A vertical 16 mm shaft runs through two nuts, one above the other. The lower is fixed in the arm's link. This part holds the upper one, and must keep it in line with the lower, or the shaft binds. Datum: the shaft's axis.
- Upper nut's bearing: body 48 mm across, inserted from above; flange 64 mm across, six M4 screws on a 56 mm circle.
- Support: four posts 10 mm across on a radius of 38.5 mm, at 55°, 100°, −100° and −55°. Each ends in a spigot 5.98 mm across and 3 mm long, with a 4.2 mm hole for a screw from above.
- Load: 470 N along the shaft, either way, and a belt's side pull of 58 N.
- Four are needed a year.

Alignment decides this part. The outline is laser-cut from 7.94 mm aluminium 6061. Bore and seats are then machined on the mill, since a laser-cut edge is no bearing seat.

The bearing sits in a 48.03 mm bore with a lead-in at the top. Four fitted spigots would fight each other over small errors of pitch. So only a diagonal pair, at 55° and −100°, gets reamed 6 mm seats. The other two have 6.2 mm and merely carry. All seats are 3.5 mm deep, so the plate rests on the posts' shoulders and not on the spigot ends.

The shape is a 72 mm disc with a lobe to each post, which leaves 3 mm of wall outside the seats. The thickness has room for two diameters of thread. The bearing's M4 × 12 screws pass through its 6 mm flange and use 6 mm of that, one and a half diameters.

The part in FreeCAD (millimetres):

```python
"""Nut plate."""

import math
import FreeCAD as App
import Part
from FreeCAD import Vector

LINK_2 = 175
CLEAR = {3: 3.4, 4: 4.5, 5: 5.5, 6: 6.6, 8: 9}  # ISO 273 clearance holes
LEAD_IN = 0.5
REAM_ROOM = (0.2, 0.6)  # a reamed hole is first drilled so much smaller, and so much deeper
CENTRE = [(0, 0)]


def polar(radius, angle, at=(0, 0)):
    return at[0] + radius * math.cos(math.radians(angle)), at[1] + radius * math.sin(math.radians(angle))


def bolt_circle(diameter, count, start=0, at=(0, 0)):
    return [polar(diameter / 2, start + 360 * k / count, at) for k in range(count)]


def bore(shape, diameter, low, high, at=CENTRE):
    return shape.cut([Part.makeCylinder(diameter / 2, high - low, Vector(x, y, low)) for x, y in at])


def link_shape(a, ra, b, rb):
    """The circle at b and its common tangents with the circle at a, closed by a chord."""
    way = math.degrees(math.atan2(b[1] - a[1], b[0] - a[0]))
    side = math.degrees(math.acos((ra - rb) / math.dist(a, b)))
    a_low, a_high = Vector(*polar(ra, way - side, a), 0), Vector(*polar(ra, way + side, a), 0)
    b_low, b_high = Vector(*polar(rb, way - side, b), 0), Vector(*polar(rb, way + side, b), 0)
    edges = [
        Part.LineSegment(a_low, b_low).toShape(),
        Part.Arc(b_low, Vector(*polar(rb, way, b), 0), b_high).toShape(),
        Part.LineSegment(b_high, a_high).toShape(),
        Part.LineSegment(a_high, a_low).toShape(),
    ]
    return Part.Face(Part.Wire(edges))


QUILL = (LINK_2, 0)
NUT_PLATE_T = 7.94
NUT_BODY = 48
NUT_SCREWS = bolt_circle(56, 6, 30)
NUT_POSTS = [polar(38.5, a, QUILL) for a in (55, 100, -100, -55)]
POST_SEAT = 6
POST_FREE_SEAT = 6.2
POST_SEAT_DEPTH = 3.5


def shifted(points, by):
    return [(x + by[0], y + by[1]) for x, y in points]


NUT_SEAT = NUT_BODY + 0.03

posts = shifted(NUT_POSTS, (-LINK_2, 0))
plate = Part.makeCylinder(72 / 2, NUT_PLATE_T)
plate.rotate(Vector(0, 0, 0), Vector(0, 0, 1), 55)  # the seam lies inside the first post's arm
for at in posts:
    plate = plate.fuse(link_shape((0, 0), 30, at, 6).extrude(Vector(0, 0, NUT_PLATE_T)))
plate = plate.removeSplitter()

plate = bore(plate, NUT_SEAT, 0, NUT_PLATE_T)
plate = plate.cut(Part.makeCone(NUT_SEAT / 2, NUT_SEAT / 2 + LEAD_IN, LEAD_IN, Vector(0, 0, NUT_PLATE_T - LEAD_IN)))
plate = bore(plate, 4, 0, NUT_PLATE_T, NUT_SCREWS)
plate = bore(plate, CLEAR[4], 0, NUT_PLATE_T, posts)
plate = bore(plate, POST_SEAT, 0, POST_SEAT_DEPTH, posts[::2])
plate = bore(plate, POST_SEAT - REAM_ROOM[0], 0, POST_SEAT_DEPTH + REAM_ROOM[1], posts[::2])
plate = bore(plate, POST_FREE_SEAT, 0, POST_SEAT_DEPTH, posts[1::2])

result = plate.removeSplitter()
Part.show(result)
```
